- Lets a control-box door swing by 90° and stay where the hand leaves it.
- Datum: the pivot axis, crosswise, and the middle of the opening, which is 572 mm wide.
- At each side of the opening an M5 pivot screw enters the wall. A 1 mm friction lining lies against the wall, and a disc spring under the screw's head presses with 325 N. The two linings together hold 1.6 N m.
- Door: its flat back lies 10 mm in front of the axis. M4 screws come through it 225 mm either side of the middle, level with the axis.
- Door weight: 0.8 kg, centred 158 mm from the axis.
- Two folding stays, screwed to the control plate and glued to the door, stop it at 90° and carry it there.
- The opening's lower edge and a control plate each lie 18 mm from the axis.
- The door must come off without disturbing the pivots.
- 800 a year.

Held level, the door pulls with 0.8 x 9.81 x 0.158 = 1.2 N m. The linings hold 1.6 N m, so friction alone keeps it in place at any angle short of the stays' stop, provided both pivots turn with the door. One strip from side to side ties them together and sets them in line.

It is a shallow channel of 2 mm 5052: a web 570 mm long and 20 mm high against the door, with an ear folded back 18 mm at each end. The length is the opening less the two linings.

The ears have 5.3 mm pivot holes, 10 mm behind the web's face. The strip's furthest corner then turns on a radius of √(10² + 10²) = 14 mm, clear of everything at 18 mm. The ears' free corners are rounded to 7 mm.

Two M4 clinch nuts in the web take the door's screws. The stays are unscrewed from the control plate and come away with the door. The door can be changed with hand tools while the pivots keep their spring setting. Black powder coating matches what shows round the door's edge.

The model, in FreeCAD:

```python
"""Door hinge.

x runs crosswise from the middle of the opening, and z up. The pivot axis lies at y = -77, z = -166; the door is toward -y.
"""

import FreeCAD as App
import Part
from FreeCAD import Vector

PANEL = 2
BEND_R = {1.5: 1.5, 2: 2, 3: 4}  # inside radius by thickness
CLINCH = {4: (5.4, 7.9, 2, 0.9), 5: (6.4, 8.7, 2, 0.9), 6: (8.7, 11, 4, 2.2)}  # hole, body, height, shank
BOX_X = 320
BOX_Y = (-87, -37)
BEZEL = 34
OPEN_X = BOX_X - BEZEL
DOOR_PIVOT = (BOX_Y[0] + 10, -166)
DOOR_SCREW_X = 225
LINING = (16, 5.3, 1)
X = Vector(1, 0, 0)
Y = Vector(0, 1, 0)
SIDES = (-1, 1)


def holes(d, places, way, reach=4):
    """Cylinders of diameter d along way through the given places, reach to either side of them."""
    return [Part.makeCylinder(d / 2, 2 * reach, Vector(*p) - way * reach, way) for p in places]


def edges_at(shape, x, y):
    """The edges whose centres lie at y, and at x to either side of the middle."""
    return [e for e in shape.Edges
            if abs(abs(e.CenterOfMass.x) - x) < 1e-3 and abs(e.CenterOfMass.y - y) < 1e-3]


x, y, low, high = OPEN_X - LINING[2], BOX_Y[0], DOOR_PIVOT[1] - 10, DOOR_PIVOT[1] + 10

# web with a flange at either end
hinge = Part.makeBox(2 * x, 18, high - low, Vector(-x, y, low))
hinge = hinge.cut(Part.makeBox(2 * (x - PANEL), 18, high - low, Vector(-x + PANEL, y + PANEL, low)))

# bends, outside and inside
hinge = hinge.makeFillet(BEND_R[PANEL] + PANEL, edges_at(hinge, x, y))
hinge = hinge.makeFillet(BEND_R[PANEL], edges_at(hinge, x - PANEL, y + PANEL))

# free corners of the flanges
hinge = hinge.makeFillet(7, edges_at(hinge, x - PANEL / 2, y + 18))

hinge = hinge.cut(holes(5.3, [(0, *DOOR_PIVOT)], X, OPEN_X))
hinge = hinge.cut(holes(CLINCH[4][0], [(s * DOOR_SCREW_X, y, DOOR_PIVOT[1]) for s in SIDES], Y))

result = hinge.removeSplitter()
Part.show(result)
```
